This part holds an action camera and turns it on a gimbal's tilt axis. The datum is on that axis, x, where the roll axis, y, crosses it; y runs rearward, z up. The camera fills x = -57.5 to 1.5, y = -11.3 to 9.7, z = ±20.5 and weighs 71 g. A 4 mm shaft enters from +x and ends at x = 5, with a stop at 17.3 and a forward-facing flat at 8.3. A front clamp needs M2 threads at x = -14.5, z = ±24.5, and must press on the camera. A gyro board behind needs M2 threads at x = -11, z = ±12, its seat at y = 14.2. A fixed hanger, 7 mm thick on x = 0, has its nearest corner at y = 11, z = 37.5. It must be cleared at 45° of roll either way and every tilt from 90° up to 135° down. Landings reach three times weight; 4,000 a year.

Clearance to the hanger shapes this piece. Its back is 7 mm deep, so its corners reach 27.5 mm from the tilt axis. At 45° of roll the hanger's corner comes within about 26.5 mm, near x = -29. A back as long as the camera would hit it, so the back stops at x = -26 and leaves the camera's far end free.

I die-cast it in A380 aluminium: at this volume a small die pays, and thin ribbed walls come out in one shot. The back is a 2.2 mm floor inside a rim. A cheek about 3 mm thick closes the shaft's side, and gussets tie it to the hub.

The hub reaches out to the stop at x = 17.3. It is reamed to 4.02 mm, and an M3 set screw from the front meets the flat.

Lugs above and below the camera carry the clamp's threads. They end 0.6 mm behind the camera's face, so the clamp presses on the camera before it can touch them. Two small posts seat the gyro board.

The part in CadQuery (millimetres):

```python
"""Cradle."""

import math
import cadquery as cq

SHAFT_D = 4
PRESS = 0.02
TILT_FACE = 25
SET_SCREW_AT = -16.7
CAST_DRAFT = 2
ROLL_PAD = 7
HUB_GAP, HUB_LEAD = 0.7, 0.4  # from the hub's end, which stops on a clip on the shaft, to the boss that carries the tilt motor; chamfer at the bore's mouth
CRADLE_HUB = TILT_FACE - ROLL_PAD - HUB_GAP
CRADLE_SET_SCREW = TILT_FACE + SET_SCREW_AT
CAMERA, CAMERA_AT, CAMERA_PLAY = (59, 21, 41), (-28, -0.8, 0), 0.4
LENS_AT = (CAMERA_AT[0] + 13.5, 7.5)
CAMERA_BACK, CAMERA_FRONT, CAMERA_SIDE = CAMERA_AT[1] + CAMERA[1] / 2, CAMERA_AT[1] - CAMERA[1] / 2, CAMERA_AT[0] + CAMERA[0] / 2
CRADLE_X, CRADLE_HALF, CRADLE_WALL, CRADLE_BACK = (-26, CAMERA_SIDE + 3.5), 22, 2.2, CAMERA_BACK + 7
CHEEK_TIP, GUSSET = (CAMERA_FRONT + 3, 7), 13  # the cheek's front end: place and half height; how far the gussets reach from the hub's axis
CLAMP_SCREW_Z = 24.5
CLAMP_TAP = 6.5
CLAMP_GAP = 0.6
SENSOR_HOLES = (0, 24, 2.2)
SENSOR_AT = (-11, CAMERA_BACK + 4.5, 0)


def peg(point, d, length, way, draft):
    """A boss or core pin that is d across at the point and grows along its way."""
    grown = d / 2 + length * math.tan(math.radians(draft))
    return cq.Solid.makeCone(d / 2, grown, length, cq.Vector(*point), cq.Vector(*way))


def rounded(points, width, height, r):
    """Rectangles with rounded corners, centred on the points."""
    return cq.Sketch().push(points).rect(width, height).reset().vertices().fillet(r)


def forward(y):
    """A workplane across the camera's axis that faces the front."""
    return cq.Workplane("XZ", origin=(0, y, 0))


def backward(y):
    """A workplane across the camera's axis that faces the back."""
    return cq.Workplane(cq.Plane(origin=(0, y, 0), xDir=(1, 0, 0), normal=(0, 1, 0)))


CLAMP_SCREWS = [(LENS_AT[0], s * CLAMP_SCREW_Z) for s in (1, -1)]
SENSOR_SCREWS = [(SENSOR_AT[0], s * SENSOR_HOLES[1] / 2) for s in (-1, 1)]
CRADLE_PART = CAMERA_BACK + 1


def cradle_casting():
    (x0, x1), side = CRADLE_X, CAMERA_SIDE + CAMERA_PLAY

    back = rounded([((x0 + x1 + 1) / 2, 0)], x1 + 1 - x0, 2 * CRADLE_HALF, 1.5)
    body = forward(CRADLE_PART).placeSketch(back).extrude(CRADLE_PART - CAMERA_BACK, taper=CAST_DRAFT)
    body = body.union(backward(CRADLE_PART).placeSketch(back).extrude(CRADLE_BACK - CRADLE_PART, taper=CAST_DRAFT))

    lugs = rounded(CLAMP_SCREWS, 10, 2 * CLAMP_SCREW_Z - CAMERA[2] - 2 * CAMERA_PLAY, 1.5)
    body = body.union(forward(CRADLE_PART).placeSketch(lugs).extrude(CRADLE_PART - CAMERA_FRONT - CLAMP_GAP, taper=1.5))
    body = body.union(backward(CRADLE_PART).placeSketch(lugs).extrude(2, taper=25))

    cheek = [(CAMERA_BACK + 0.5, side, CRADLE_HALF - 0.3), (CHEEK_TIP[0], side + 0.5, CHEEK_TIP[1])]
    body = body.union(cq.Workplane(obj=cq.Solid.makeLoft([
        cq.Wire.makePolygon(
            [cq.Vector(x, y, z) for x, z in ((inner, -half), (x1 + 1, -half), (x1 + 1, half), (inner, half))],
            close=True,
        )
        for y, inner, half in cheek
    ])))
    body = body.cut(cq.Workplane("XY").box(10, 80, 80, centered=(False, True, True)).translate((x1, 0, 0)))

    body = body.union(cq.Workplane(obj=peg((CRADLE_HUB, 0, 0), 9, CRADLE_HUB - x1 + 0.5, (-1, 0, 0), 6)))
    gusset = ((x1 - 0.5, 3, GUSSET), (CRADLE_HUB - 2, 2.2, 4))  # from the cheek to the hub: above, below and behind it
    upright = [cq.Workplane("YZ", origin=(x, 0, 0)).rect(thick, 2 * reach).val() for x, thick, reach in gusset]
    behind = [cq.Workplane("YZ", origin=(x, reach / 2, 0)).rect(reach, thick).val() for x, thick, reach in gusset]
    for wires in (upright, behind):
        body = body.union(cq.Workplane(obj=cq.Solid.makeLoft(wires)))

    pocket = rounded([((x0 + x1) / 2, 0)], x1 - x0 - 2 * CRADLE_WALL - 1, 2 * (CRADLE_HALF - CRADLE_WALL) - 1, 2)
    body = body.cut(backward(CAMERA_BACK + CRADLE_WALL).placeSketch(pocket).extrude(8, taper=-4))
    for x, z in SENSOR_SCREWS:
        body = body.union(cq.Workplane(obj=peg((x, SENSOR_AT[1], z), 4.6, 3, (0, -1, 0), 5)))
    return body


# the hub's reamed bore, with its lead-in
bore = SHAFT_D + PRESS
shaft_bore = cq.Workplane("YZ", origin=(CAMERA_SIDE, 0, 0)).circle(bore / 2).extrude(CRADLE_HUB - CAMERA_SIDE)
lead_in = cq.Workplane(obj=peg((CRADLE_HUB, 0, 0), bore + 2 * HUB_LEAD, 2 * HUB_LEAD, (-1, 0, 0), -45))

result = (
    cradle_casting()
    .cut(shaft_bore)
    .cut(lead_in)
    .cut(forward(0).moveTo(CRADLE_SET_SCREW, 0).circle(3 / 2).extrude(8))
    .cut(forward(CAMERA_FRONT).pushPoints(CLAMP_SCREWS).circle(2 / 2).extrude(-(CLAMP_TAP + CLAMP_GAP)))
    .cut(forward(SENSOR_AT[1]).pushPoints(SENSOR_SCREWS).circle(2 / 2).extrude(5))
)
```
